- First gear of a toy's drive, on the motor's shaft.
- Shaft: 2 mm, knurled, ending 9.5 mm from the motor's front face. The gearbox floor is 2.0 mm from that face.
- It drives a 33-tooth gear at 3.3:1: module 0.5, 20° pressure angle, profile shift −0.35, at 10.75 mm between centres. That gear's teeth lie 2.8 to 5.3 mm from the motor's face.
- Speed 7,000 rpm; torque 1 mN·m running and about 2 mN·m when the drive's clutches slip.
- Greased once for life; it should run quietly.
- 100,000 needed a year.

The ratio and centre distance leave 10 teeth. So few would be undercut at the root, so the profile is shifted by +0.35, which matches the mate's −0.35 and keeps the centre distance standard.

Tooth force is only 2 mN·m / 2.5 mm = 0.8 N. Noise and wear matter more than strength, and moulded acetal suits both.

The root circle is 3.95 mm across and the bore 1.96 mm, which leaves a 1.0 mm ring under the teeth. The bore is 0.04 mm under the shaft, so the pinion presses on and the knurl bites. A 0.2 mm flare at its mouth starts it straight.

The face is 3.6 mm wide against the mate's 2.5 mm. Pressed on 2.2 mm from the motor's face, it overlaps the mate by at least 0.5 mm at each side, so a small error in pressing depth costs no tooth contact.

The model, in CadQuery:

```python
"""Motor pinion. z = 0 is its end toward the motor, 2.2 mm from the motor's front face, and z runs away from the motor."""

import math
import cadquery as cq

MODULE = 0.5
BACKLASH = 0.04
SHIFT = 0.35
PINION_FACE = 3.6
ADDENDUM, DEDENDUM = 0.9, 1.4  # in modules; the long teeth keep a contact ratio over 1.25 when the play opens a mesh
MOTOR_TEETH = 10
PRESS = 0.04
PIN_D = 2


def teeth(count, shift=0.0):
    """Involute teeth of 20 degrees, with one tooth on +x."""
    angle, pitch = math.radians(20), MODULE * count / 2
    base, root, tip = pitch * math.cos(angle), pitch - MODULE * (DEDENDUM - shift), pitch + MODULE * (ADDENDUM + shift)

    def involute(a):
        return math.tan(a) - a

    def half(r):
        return (math.pi / 2 + 2 * shift * math.tan(angle) - BACKLASH / MODULE) / count + involute(angle) - involute(math.acos(min(base / r, 1)))

    def spot(r, hand, k):
        a = 2 * math.pi * k / count + hand * half(r)
        return (r * math.cos(a), r * math.sin(a))

    outline = cq.Workplane("XY").moveTo(*spot(root, -1, 0))
    for k in range(count):
        if k:
            outline = outline.lineTo(*spot(root, -1, k))
        outline = (
            outline.threePointArc(spot((root + tip) / 2, -1, k), spot(tip, -1, k))
            .lineTo(*spot(tip, 1, k))
            .threePointArc(spot((root + tip) / 2, 1, k), spot(root, 1, k))
        )
    return outline.close()


result = (
    teeth(MOTOR_TEETH, SHIFT)
    .extrude(PINION_FACE)
    .faces(">Z")
    .workplane(origin=(0, 0, PINION_FACE))
    .hole(PIN_D - PRESS)
    .faces("<Z")
    .edges(cq.selectors.NearestToPointSelector((0, 0, 0)))
    .chamfer(0.2)
)
```
